- Carries one motor and one landing leg of a folding drone, and swings 112° about a vertical hinge. Origin on the hinge axis, x toward the motor, z from the ground, in mm.
- Hinge shaft: journal from z 61.7 to 68.7, tapering from 10.30 to 10.16 mm, with two opposite stop lugs 28° wide, 0.8 proud, up to z 66.3. Above it a cam with 2 mm keys, 11.6 across, and a 9.6 mm spring that pushes up with 69 N at z 81. A 5.8 mm pin goes on through to a clip above z 83.
- Out to x 22 the arm passes a slot in the body, z 64.6 to 80.5.
- Motor: 27 mm across, foot at z 70, x 117.7; four M2 screws on a 15 mm circle.
- Leg: meets the arm at z 61.5, 27.2 mm round; screws at (108, ±3.9).
- Light: a board 20.2 mm across under the motor, cut off straight at x 112.2 to clear the leg's bosses, top face at z 64.5; screws at (117.7, ±7.4).
- Cover: a 1.1 mm strip, welded on under the beam at z 61.5 from x 22.6 to the pod; it closes the channel.
- Motor, light and antenna leads run inside and leave beside the hinge.
- Loads: 5.5 N thrust; 18 N upward at the foot, (103, 19).
- Outdoors; 50,000 a year.

The landing load rules, so I start at the neck, which passes through the body's slot. It is 10.6 × 11 mm with 2.4 mm walls, open below for the leads. Where their window cuts the rear wall, 18 N × 93 mm = 1.67 N·m gives about 25 MPa. The foot stands 20 mm to the side of the neck's middle, so the load also twists it: 18 N × 20 mm = 0.36 N·m adds about 8 MPa of shear in the open section. Together that is about 29 MPa, which suits moulded PA6-GF30.

Beyond the slot the beam grows to 19.5 mm deep, then tapers to 14 mm at the pod, with 1.3 mm walls. Channel, pod and barrel all open downward, so one core forms them.

The barrel is 14 mm across, with its floor at the top to take the spring. The stop pockets are sunk into the bore and stay inside the skin. About 1.2 mm of unbroken wall runs round them; a notch through it would be where a crack starts.

The motor deck is 1.5 mm thick, with a slot for the leads. Two bosses take the leg's screws, and two more carry the light.

The model, in build123d:

```python
"""Right front arm."""

import math
from functools import cache
from types import SimpleNamespace
from build123d import *
from build123d.topology import topo_explore_connected_faces

WALL = 1.2
PILOT = 1.6
CLEAR = 2.2
BOSS = 4.0
COVE, RIB_COVE, SHUT_OFF = WALL / 2, 0.4, 3  # radii of inside corners, the second for the channel's root and the stop pockets; the lean of notches in which a mould's halves meet
ROTOR_X, ROTOR_Y = 137.5, 108
FRONT_DECK = 70
DECK = 1.5
FLOOR = 59
FLOOR_TOP = FLOOR + WALL
LIGHT_SCREW_Y = 7.4
LIGHT_DROP = 5.5
PIVOT, FRONT_FOLD = (34, -52), 112
PIN_D = 6
BARREL_D = 14
BARREL_BORE = 10
BARREL_FLOOR = 2
CAM_H = 1.5
CAM_LIFT = 1.2
CAM_T = 2
KEY_W = 2
PIN_NECK, HINGE_PLAY = PIN_D - 0.2, 0.1  # the tapered pin where the barrel's floor runs on it
STOP_HALF = 14
STOP_RISE = 0.75
FLANGE_T = 1.5
FRONT_HINGE = SimpleNamespace(fold=FRONT_FOLD, mouth=0.3, cam=7, stop=4.6, lugs=(0, 180), tip=3.8)
HINGE_SPRING = SimpleNamespace(wire=1.4, outer=9.6, coils=3, free=13, fitted=10)
FRONT_REACH = math.hypot(ROTOR_X - PIVOT[0], ROTOR_Y + PIVOT[1])
FRONT = SimpleNamespace(reach=FRONT_REACH, rim=61.5, deck=FRONT_DECK, pod=27.2, rows=[(22.5, -8.5, 4.5, 75, 77.4), (29, -8.5, 4.5, 77, 81), (101, -6, 6, 72.7, 75.3), (110, -10.5, 10.5, 70.8, 73)])
ARM_SEAM = (FRONT.rows[2][0], 0.8, 0.25)  # where the beam runs into the pod: place, width, depth
NECK_Y = (-6.4, 4.2)
NECK_Z = (65, 76)
NECK_WALL = 2.4
LEG_BOSS = (-9.7, 3.9)
DRIVE = SimpleNamespace(d=27, flange_d=27, flange=2.7, tube=10.5, tube_top=13, shaft=4, bearing=(9, 4), race=5.6, stator=21.3, stack=(5.3, 11.8), coil=1.5, teeth=12, magnets=14, gap=0.25, magnet=1.1, ring=25.4,
                        skirt=3.1, roof=14.7, top=17, hub=(0, 0), lead=(9.6, 3.2))
MOTOR_SCREW_R = 7.5


def tan(degrees):
    return math.tan(math.radians(degrees))


def polar(r, degrees):
    return r * math.cos(math.radians(degrees)), r * math.sin(math.radians(degrees))


def corners(x0, x1, y0, y1):
    return [(x0, y0), (x1, y0), (x1, y1), (x0, y1)]


def around(points):
    """Each corner of an outline, with the directions to its neighbours."""
    p = [Vector(*point) for point in points]
    return [(b, (a - b).normalized(), (c - b).normalized()) for a, b, c in zip(p[-1:] + p[:-1], p, p[1:] + p[:1])]


def inset(points, by):
    """An anticlockwise outline, moved inward."""
    moved = [b + (u + v) * (by / v.cross(u).Z) for b, u, v in around(points)]
    return [(p.X, p.Y) for p in moved]


def outline(points, r=0, plane=Plane.XY):
    """A closed wire through the points; r rounds all corners, or lists a radius for each."""
    turns = []
    for (b, u, v), radius in zip(around(points), r if isinstance(r, list) else [r] * len(points)):
        half = math.acos(u.dot(v)) / 2
        reach = radius / math.tan(half)
        turns.append([b + u * reach, b + (u + v).normalized() * (radius / math.sin(half) - radius), b + v * reach] if radius else [b])
    edges = []
    for turn, following in zip(turns, turns[1:] + turns[:1]):
        edges += [Edge.make_three_point_arc(*turn)] if len(turn) == 3 else []
        edges.append(Edge.make_line(turn[-1], following[0]))
    return plane.from_local_coords(Wire(edges))


def stack(levels, r=0, plane=Plane.XY):
    """A solid through (height, outline) levels."""
    return Solid.make_loft([outline(points, r, plane.offset(z)) for z, points in levels], ruled=True)


def prism(points, root, tip, r=0, draft=1, plane=Plane.XY):
    """The outline at its root, narrowing toward its tip by the draft."""
    return stack([(root, points), (tip, inset(points, abs(tip - root) * tan(draft)))], r, plane)


def block(x0, x1, y0, y1, root, tip, r=0, draft=1, plane=Plane.XY):
    return prism(corners(min(x0, x1), max(x0, x1), y0, y1), root, tip, r, draft, plane)


def post(x, y, d, tip, root, draft=0.6, plane=Plane.XY):
    """A boss, or the pin of a hole: d at its tip, wider toward its root by the draft."""
    at = Plane(plane.from_local_coords((x, y, tip)), x_dir=plane.x_dir, z_dir=plane.z_dir * math.copysign(1, root - tip))
    long = abs(root - tip)
    return Solid.make_cone(d / 2, d / 2 + long * tan(draft), long, at) if draft else Solid.make_cylinder(d / 2, long, at)


def rod(x, y, d, start, end, plane=Plane.XY):
    return post(x, y, d, start, end, 0, plane)


def arch(half, drop, start, end, plane, draft=0.6):
    """A slot with a round end about the plane's origin, open toward its -y."""
    flare = half + drop * tan(draft)
    shape = Wire([Edge.make_three_point_arc((half, 0), (0, half), (-half, 0)), *Wire.make_polygon([(-half, 0), (-flare, -drop), (flare, -drop), (half, 0)], close=False).edges()])
    return Solid.extrude(Face(plane.offset(start).from_local_coords(shape)), plane.z_dir * (end - start))


def cut(*tools):
    if tools:
        add(list(tools), mode=Mode.SUBTRACT)


def coved(shape, where, r=COVE):
    """Rounds the sharp outer edges for whose middle `where` holds. Those of a room are its piece's inside corners."""
    shape, sharp = shape.solid(), []
    for edge in shape.edges().filter_by(lambda edge: where(edge @ 0.5)):
        normals = [Face(face).normal_at(edge @ 0.5) for face in topo_explore_connected_faces(edge, shape)]
        turn = normals[0] - normals[-1]
        if turn.length > 0.6 and not shape.is_inside(edge @ 0.5 + turn * 0.1):
            sharp.append(edge)
    return shape.fillet(r, sharp)


HINGE_Z = FLOOR_TOP + FLANGE_T


def spring_seat(hinge):
    return hinge.cam - CAM_LIFT + CAM_H + CAM_T


def barrel_end(hinge):
    return spring_seat(hinge) + HINGE_SPRING.fitted + BARREL_FLOOR


def bore_radius(hinge, z):
    return BARREL_BORE / 2 + (barrel_end(hinge) - BARREL_FLOOR - z) * tan(0.6)


def stop_sectors(hinge, half, rise, top):
    """The stop lugs, or their pockets: drafted, round at the top corners, and higher than the bore by rise."""
    fan = prism([(0, 0), *[polar(BARREL_D, half * k / 2) for k in range(-2, 3)]], 0, top, draft=0.6)
    fan = coved(fan, lambda p: p.Z > top - 0.1 and math.hypot(p.X, p.Y) < BARREL_BORE, RIB_COVE)
    return [(fan & post(0, 0, 2 * (bore_radius(hinge, top) + rise), top, 0)).rotate(Axis.Z, middle) for middle in hinge.lugs]


def barrel_room(hinge):
    """Bore, keyways, pin hole, and the pockets whose ends are the stops; the barrel's skin runs round them and ties the ends together."""
    floor = barrel_end(hinge) - BARREL_FLOOR
    return [post(0, 0, BARREL_BORE, floor, hinge.mouth), rod(0, 0, PIN_NECK + HINGE_PLAY, floor, barrel_end(hinge)),
            block(-5.9, 5.9, -KEY_W / 2 - 0.06, KEY_W / 2 + 0.06, spring_seat(hinge) + CAM_LIFT + 0.5, hinge.mouth, draft=-0.55),
            *stop_sectors(hinge, hinge.fold / 2 + STOP_HALF, STOP_RISE + HINGE_PLAY, hinge.stop + 0.3)]


def beam(arm, depth=0):
    """The arm's tapered, chamfered beam; at depth 1 the channel in it."""
    wall, sections = 1.3 * depth, []
    for k, (x, front, rear, crease, top) in enumerate(arm.rows):
        lean, low = (crease - arm.rim) * tan(1.5), arm.rim - depth
        points = [(front + wall - depth * tan(1.5), low), (rear - wall + depth * tan(1.5), low), (rear - wall - lean, crease - wall / 2), (rear - 3.4 - wall / 2, top - wall), (front + 3.4 + wall / 2, top - wall), (front + wall + lean, crease - wall / 2)]
        sections.append(outline(points, [0, 0] + [1.6 - depth] * 4, Plane.YZ.offset(x)))
    return Solid.make_loft(sections, ruled=True)


def pod(arm, depth=0):
    return post(arm.reach, 0, arm.pod - 2.6 * depth, arm.rim - depth, arm.deck - DECK * depth, -0.8)


def motor_room(arm, depth=0):
    """What stays free above the deck, round the motor."""
    return post(arm.reach, 0, DRIVE.d + 0.8 + 2.6 * depth, arm.deck - DECK * depth, arm.deck + 14, 1.5 if depth == 0 else 3)


def lead_slot(arm):
    return block(arm.reach - 16.5, arm.reach - DRIVE.lead[0] + 1.8, -1.7, 1.7, arm.deck - DECK - 0.1, arm.deck, draft=0)


def motor_seat(arm):
    """In the deck: the motor's screws, shaft end and leads, and the light board's two posts."""
    for y in (LIGHT_SCREW_Y, -LIGHT_SCREW_Y):
        add(post(arm.reach, y, BOSS, arm.deck - LIGHT_DROP, arm.deck - 0.5))
        cut(rod(arm.reach, y, PILOT, arm.deck - LIGHT_DROP, arm.deck))
    with BuildSketch(Plane.XY.offset(arm.deck)) as holes, Locations((arm.reach, 0)):
        Circle(4.2)
        with PolarLocations(MOTOR_SCREW_R, 4, 45):
            Circle(CLEAR / 2)
    extrude(holes.sketch, amount=-DECK, mode=Mode.SUBTRACT)
    cut(lead_slot(arm))


def front_limit(depth=0):
    return block(FRONT.rows[0][0] + 0.05 + 1.3 * depth, 140, -20, 20, FRONT.rim - 2, 90)


def neck(depth=0):
    wall = NECK_WALL * depth
    return block(0 if depth == 0 else BARREL_D / 2 + 0.2, FRONT.rows[0][0] + 1 + 2 * depth, NECK_Y[0] + wall, NECK_Y[1] - wall, NECK_Z[0] - depth, NECK_Z[1] - wall)


def neck_ways():
    """Open from below: the channel through the arm's root wall, and the loom's window beside the barrel."""
    root = FRONT.rows[0][0]
    return [block(root - 1, root + 3, NECK_Y[0] + NECK_WALL, NECK_Y[1] - NECK_WALL, FRONT.rim - 1, NECK_Z[0] + 0.5),
            arch(2.3, 6, 0, NECK_Y[1] + 2, Plane((10.6, 0, 67.9), x_dir=(-1, 0, 0), z_dir=(0, 1, 0)), SHUT_OFF)]


def arm_seam():
    x, wide, deep = ARM_SEAM
    return block(x - wide / 2, x + wide / 2, -10, 10, FRONT.rim + 15, FRONT.rim, draft=0.6) - beam(FRONT, deep / 1.3)


def front_barrel(tool):
    return tool.rotate(Axis.Z, 180).translate((0, 0, HINGE_Z))


LEG_BOSSES = [(FRONT.reach + LEG_BOSS[0], side * LEG_BOSS[1]) for side in (1, -1)]


@cache
def make_right_front_arm():
    channel = coved(beam(FRONT, 1) & front_limit(1), lambda p: p.Z > FRONT.rim and p.X < FRONT.rows[1][0], RIB_COVE) - motor_room(FRONT, 1)
    rooms = [channel, coved(pod(FRONT, 1), lambda p: p.Z > FRONT.deck - DECK - 0.1), coved(neck(1), lambda p: p.Z > NECK_Z[1] - NECK_WALL - 0.5 and p.X > BARREL_D / 2 + 1)]
    with BuildPart() as arm:
        add((beam(FRONT) & front_limit()) - motor_room(FRONT))
        add([pod(FRONT), neck(), front_barrel(post(0, 0, BARREL_D, barrel_end(FRONT_HINGE), FRONT_HINGE.mouth))])
        cut(*rooms, *neck_ways(), arm_seam())
        cut(*[front_barrel(tool) for tool in barrel_room(FRONT_HINGE)])
        add([post(x, y, BOSS, FRONT.rim, FRONT.deck - 0.5) for x, y in LEG_BOSSES])
        cut(*[rod(x, y, PILOT, FRONT.rim, FRONT.deck - 1.2) for x, y in LEG_BOSSES])
        motor_seat(FRONT)
    return arm.part


result = make_right_front_arm()
```
